Closing the rear of an outrunner's rotor, this part ties the steel can to the shaft and passes 3.5 N m to it. From the can's rear end: the can is 50 mm across with a 46.5 mm bore, and holds 14 evenly spaced magnets, about 8.5 mm wide and 2 mm thick, that end 5.5 mm ahead; the stator, 41.1 mm across, reaches 0.5 mm aft and its tube 3.5 mm aft; a spacer on the 10 mm shaft ends 5 mm aft, the shaft has two flats at 20 mm, 90 degrees apart, and a propeller hub 17 mm across begins at 34 mm. Cooling water that comes along the rotor gap must leave here, the sea is salt, and the shop makes 500 a year.

Can, magnets and shaft must share one axis, so I turn the spigot, the spacer's seat and the 10 mm bore in one chucking, from 316 bar.

The spigot is 4.5 mm long and 0.03 mm over the can's bore. It is knurled and pressed in with epoxy, since a smooth fit that light wouldn't be sure of 3.5 N m. Ahead of it a ring is milled into 14 teeth. Each magnet drops into an 8.6 mm gap and rests on ledges, which sets its spacing and depth without a jig; a narrower groove leaves 1 mm for resin under its end.

A recess 43.5 mm wide and 5 mm deep clears the stator and its tube. Six 6 mm holes in its floor let the water out.

The hub is 22 mm across, for enough thread under two M4 set screws, and tapers to 17 mm to meet the propeller's.

CAD program (CadQuery, mm):

```python
"""Rotor cap. z = 0 is the shoulder that the can meets."""

import cadquery as cq

REAR_BORE = 10
LEAD_IN, EDGE_BREAK = 0.5, 0.3
CAN_D, CAN_X, CAN_L = 50, -136.5, 56.5
CAP_X, CAP_T = CAN_X + CAN_L, 9.5
CAN_BORE, CAN_PRESS = 46.5, 0.03  # on a knurled spigot, with epoxy in the knurl and the seam
SPIGOT_L, RECESS_D, RECESS_L = 4.5, 43.5, 5
CAP_HUB_D, CAP_HUB_R, CAP_CONE = 22, 2, 6
WATER_HOLES, WATER_D, WATER_PCD = 6, 6, 34
SET_SCREW_X = -60
SET_SCREW_TURNS = (0, 90)
POLES = 14
MAGNET_T = 2
GLUE_LINE = 0.05
DAM_L, DAM_W = 1, 7  # epoxy over each end of a magnet
COMB_D, COMB_L, COMB_GAP = CAN_BORE - 0.2, 3.5, 8.6  # teeth on the spigot space the magnets
MAGNET_R = CAN_BORE / 2 - GLUE_LINE
PROP_X = -14
HUB_D = 17
HUB_L = 32
SET_SCREW = (4, 6)


spigot, end, comb = CAN_BORE + CAN_PRESS, PROP_X - HUB_L - CAP_X, -SPIGOT_L - DAM_L - COMB_L
cap = (
    cq.Workplane("XZ")
    .moveTo(REAR_BORE / 2, RECESS_L + EDGE_BREAK)
    .lineTo(REAR_BORE / 2 + EDGE_BREAK, RECESS_L)
    .lineTo(RECESS_D / 2, RECESS_L)
    .lineTo(RECESS_D / 2, comb)
    .lineTo(COMB_D / 2 - EDGE_BREAK, comb)
    .lineTo(COMB_D / 2, comb + EDGE_BREAK)
    .lineTo(COMB_D / 2, -SPIGOT_L)
    .lineTo(spigot / 2, LEAD_IN - SPIGOT_L)
    .lineTo(spigot / 2, 0)
    .lineTo(CAN_D / 2, 0)
    .lineTo(CAN_D / 2, CAP_T - LEAD_IN)
    .lineTo(CAN_D / 2 - LEAD_IN, CAP_T)
    .lineTo(CAP_HUB_D / 2 + CAP_HUB_R, CAP_T)
    .tangentArcPoint((-CAP_HUB_R, CAP_HUB_R))
    .lineTo(CAP_HUB_D / 2, end - CAP_CONE)
    .lineTo(HUB_D / 2, end)
    .lineTo(REAR_BORE / 2, end)
    .close()
    .revolve(360, (0, 0, 0), (0, 1, 0))
)

# each magnet stands between two teeth, on their ledges, with room for epoxy under its end
for width, depth in ((COMB_GAP, COMB_L), (DAM_W, COMB_L + DAM_L)):
    cap = cap.cut(
        cq.Workplane("XY", origin=(0, 0, comb))
        .polarArray(MAGNET_R, 0, 360, POLES)
        .rect(3 * MAGNET_T, width)
        .extrude(depth)
    )

cap = cap.cut(
    cq.Workplane("XY")
    .polarArray(WATER_PCD / 2, 0, 360, WATER_HOLES)
    .circle(WATER_D / 2)
    .extrude(end)
)

for turn in SET_SCREW_TURNS:
    cap = cap.cut(
        cq.Workplane("YZ", origin=(0, 0, SET_SCREW_X - CAP_X))
        .circle(SET_SCREW[0] / 2)
        .extrude(CAP_HUB_D)
        .rotate((0, 0, 0), (0, 0, 1), turn)
    )

result = cap
```
